On the side of a robot's elbow, four pairs of cable plugs must be housed, dry and out of the spatter, where a technician can reach them.

Positions are (forward, up) from the elbow axis, on the housing's flat machined face.

- Five M4 threads: (150, 120), (238, 134), (251, 228), (200, 278), (119, 265). A 1 mm rubber gasket is squeezed to 0.8 mm.
- The housing has two cable openings: one spans 183 to 223 mm forward and 130 to 158 mm up, the other is 34 mm across at (198, 237).
- The plugs lie round (190, 200) in two layers and need 35 mm of depth.
- The main harness arrives in conduit from behind and below. Its fitting has an M32 × 1.5 thread, 7 mm long.
- A 5 mm sensor lead leaves to the rear through an M20 × 1.5 gland, also with 7 mm of thread.
- Protection IP54; 400 a year.

Two threaded cable entries on slanting walls and a deep, closed shape suit a casting. It is sand-cast in aluminium A356, rim down over a core, then machined and painted.

The five-cornered outline runs round the screws and both openings. The dome rises 48 mm from its rim and leaves about 43 mm inside, enough for two layers of plugs. Its walls slope by 22°, so the pattern draws easily and the fittings point partly outward.

The walls are about 8 mm thick because of the threads: after a 1 mm spot face some 7 mm remains, the length of the fittings' own threads. The M32 entry sits in the wall that faces back and down, the M20 in the rear wall, and both are cut on an angle plate. The top needs only 5 mm.

Five 16 mm bosses carry the M4 screws down to the rim, with the heads seated 8 mm above it.

The model, in build123d:

```python
"""Elbow side cover. x runs forward and z up from the elbow axis; the housing's face lies at y = -99, and the dome rises from it toward -Y."""

import functools
import math
from collections import namedtuple
from build123d import *

Cut = namedtuple("Cut", "name kind side top floor spots d", defaults=(0,))  # a machined feature: face, pocket, bore, seat, spigot, groove, spot, drill, sink, ream or tap


def toward(length, angle, origin=(0, 0)):
    return origin[0] + length * math.cos(math.radians(angle)), origin[1] + length * math.sin(math.radians(angle))


def inset(corners, step, least=1):
    """The outline moved inward by step; it runs counter-clockwise."""
    moved = []
    for a, b, c in zip(corners[-1:] + corners, corners, corners[1:] + corners[:1]):
        before, after = math.atan2(b[1] - a[1], b[0] - a[0]), math.atan2(c[1] - b[1], c[0] - b[0])
        turn = math.remainder(after - before, math.tau)
        moved.append((*toward(step / math.cos(turn / 2), math.degrees(before + turn / 2) + 90, b), max(b[2] - math.copysign(1, turn) * step, least)))
    return moved


STOCK = 3  # on cast faces that are machined
LEAD = 0.5  # lead-in chamfer
OVERCUT = 12  # a cut clears all stock this far above its face
GASKET_GAP = 0.8
PITCH = {3: 0.5, 4: 0.7, 5: 0.8, 6: 1, 8: 1.25, 10: 1.5, 12: 1.75, 16: 2, 20: 1.5, 32: 1.5}  # from 20 up: gland threads, EN 60423
CLEAR = {3: 3.4, 4: 4.5, 5: 5.5, 6: 6.6, 8: 9, 10: 11, 12: 13.5, 16: 18}
DRILL_POINT = 140
SIDE_PAD, SIDE_TOP, SIDE_SLOPE = -99, -148, 22
SIDE_RIM = SIDE_PAD - GASKET_GAP
SIDE_COVER = [(82, 172, 34), (124, 110, 34), (256, 118, 44), (260, 286, 54), (106, 286, 58)]
SIDE_SCREWS = [(150, 120), (238, 134), (251, 228), (200, 278), (119, 265)]
SIDE_COVER_CUTS = [
    Cut("rim", "face", "+Y", SIDE_RIM + STOCK, SIDE_RIM, inset(SIDE_COVER, -12)),
    Cut("screw seats", "spot", "-Y", SIDE_RIM - 30, SIDE_RIM - 8, SIDE_SCREWS, 9),
    Cut("screws", "drill", "-Y", SIDE_RIM - 8, SIDE_RIM + 1, SIDE_SCREWS, CLEAR[4]),
    Cut("conduit seat", "spot", "conduit", 0, -1, [(0, 0)], 44),
    Cut("conduit thread", "tap", "conduit", -1, -11, [(0, 0)], 32),
    Cut("gland seat", "spot", "gland", 0, -1, [(0, 0)], 29),
    Cut("gland thread", "tap", "gland", -1, -11, [(0, 0)], 20)]
SINK_D = 6.8  # ISO 10642 M3


def cover_facet(edge, along, depth):
    """The plane of one sloping wall of the elbow's side cover, at a share of its length and a depth from the rim."""
    (u0, v0, _), (u1, v1, _) = SIDE_COVER[edge - 1], SIDE_COVER[edge]
    run = Vector(u1 - u0, 0, v1 - v0)
    out, slope = Vector(run.Z, 0, -run.X).normalized(), math.radians(SIDE_SLOPE)
    origin = Vector(u0, SIDE_RIM - depth, v0) + run * along - out * (depth + STOCK) * math.tan(slope)
    return Plane(origin, run.normalized(), out * math.cos(slope) - Vector(0, math.sin(slope), 0))


SIDES = {"+X": (Plane((0, 0, 0), (0, 1, 0), (1, 0, 0)), 1, 1), "-X": (Plane((0, 0, 0), (0, 1, 0), (-1, 0, 0)), -1, -1),
         "+Y": (Plane((0, 0, 0), (1, 0, 0), (0, 1, 0)), -1, 1), "-Y": (Plane((0, 0, 0), (1, 0, 0), (0, -1, 0)), 1, -1),
         "+Z": (Plane((0, 0, 0), (1, 0, 0), (0, 0, 1)), 1, 1), "-Z": (Plane((0, 0, 0), (1, 0, 0), (0, 0, -1)), -1, -1),
         "conduit": (cover_facet(1, 0.48, 23), 1, 1), "gland": (cover_facet(0, 0.62, 22), 1, 1)}  # plane, sense of v, sense of the level


def at(side, level, spot=(0, 0)):
    """A place on a side, with z pointing out of it."""
    plane, across, outward = SIDES[side]
    return plane.location * Pos(spot[0], across * spot[1], outward * level)


def outline(corners):
    with BuildSketch() as sketch:
        area = sum(a[0] * b[1] - b[0] * a[1] for a, b in zip(corners, corners[1:] + corners[:1]))
        Polygon(*[c[:2] for c in corners[::1 if area > 0 else -1]], align=None)
        for c in corners:
            if len(c) > 2 and c[2]:
                fillet(sketch.vertices().sort_by_distance((c[0], c[1], 0))[0], c[2])
    return sketch.sketch


def prism(corners, side, start, end, taper=0, edge=0):
    """An outline raised toward a side from one level to another, with draft, and with its far edge rounded."""
    with BuildPart() as block:
        extrude(outline([(c[0], SIDES[side][1] * c[1], *c[2:]) for c in corners]), amount=abs(end - start), taper=taper)
        if edge:
            fillet(block.faces().sort_by(Axis.Z)[-1].edges(), edge)
    return at(side, start) * block.part


def chamfered(profile):
    points = []
    for a, b, c in zip(profile[-1:] + profile, profile, profile[1:] + profile[:1]):
        points += [tuple(b[k] + (p[k] - b[k]) * b[2] / math.dist(p[:2], b[:2]) for k in (0, 1)) for p in (a, c)] if len(b) > 2 else [b]
    return points


def turned(profile, place=Location(), radii=False):
    """A profile revolved about z; the corners' figures are chamfers, or radii."""
    with BuildPart() as piece:
        revolve(Plane.XZ * outline(profile if radii else chamfered(profile)), Axis.Z)
    return piece.part if place == Location() else place * piece.part


def boss(side, start, end, spot, d, taper=2):
    """A round cast boss, d across at its end."""
    height = abs(end - start)
    return at(side, start, spot) * Solid.make_cone(d / 2 + height * math.tan(math.radians(taper)), d / 2, height)


def pilot_hole(cut):
    """Diameter and full depth of the hole that is drilled for a cut."""
    depth = abs(cut.top - cut.floor)
    if cut.kind == "tap":
        return round(cut.d - PITCH[cut.d] + 0.01, 1), depth + 2 * PITCH[cut.d]
    return (round(cut.d - 0.2, 1), depth + 1) if cut.kind == "ream" else (cut.d, depth)


def cutters(cut):
    """What a cut takes away."""
    depth, r = abs(cut.top - cut.floor), cut.d / 2
    if cut.kind in ("face", "pocket"):
        return [prism(cut.spots, cut.side, cut.floor, cut.top + SIDES[cut.side][2] * OVERCUT)]
    if cut.kind in ("bore", "spot"):
        profile = [(0, -depth), (r, -depth), (r, OVERCUT), (0, OVERCUT)]
    elif cut.kind == "groove":
        profile = [(0, -depth), (r, -depth), (r, 0), (0, 0)]
    elif cut.kind == "seat":
        profile = [(0, -depth), (r, -depth), (r, -LEAD), (r + LEAD, 0), (r + LEAD, LEAD), (0, LEAD)]
    elif cut.kind == "spigot":
        profile = [(r, -depth), (2 * r, -depth), (2 * r, LEAD), (r - 2 * LEAD, LEAD), (r, -LEAD)]
    else:
        drill, deep = pilot_hole(cut)
        profile = [(0, -deep - (drill <= 25) * drill / 2 / math.tan(math.radians(DRILL_POINT / 2))), (drill / 2, -deep)]
        profile += [(drill / 2, -depth), (r, -depth)] if cut.kind in ("tap", "ream") else []
        profile += [(r, r - SINK_D / 2), (SINK_D / 2 + LEAD, LEAD), (0, LEAD)] if cut.kind == "sink" else [(r, LEAD), (0, LEAD)]
    tool = turned(profile)
    return [at(cut.side, cut.top, spot) * tool for spot in cut.spots]


def machine(cuts):
    """Takes a list of machined features out of the part that is being built."""
    for kinds in (("face", "pocket"), ("bore", "spot", "spigot"), ("seat",), ("groove", "drill", "sink", "ream", "tap")):
        if tools := [tool for cut in cuts if cut.kind in kinds for tool in cutters(cut)]:
            add(tools, mode=Mode.SUBTRACT)


@functools.cache
def side_cover_skin():
    return prism(SIDE_COVER, "-Y", SIDE_RIM + STOCK, SIDE_TOP, SIDE_SLOPE, 12)


@functools.cache
def side_cover_core():
    rim = SIDE_RIM + STOCK
    with BuildPart() as core:
        add(prism(inset(SIDE_COVER, 9), "-Y", rim, SIDE_TOP + 5, SIDE_SLOPE, 5))
        add([boss("+Y", SIDE_TOP, rim, spot, 16, 3) for spot in SIDE_SCREWS], mode=Mode.SUBTRACT)
    return core.part


with BuildPart() as cover:
    add(side_cover_skin())
    add(side_cover_core(), mode=Mode.SUBTRACT)
    machine(SIDE_COVER_CUTS)

result = cover.part
```
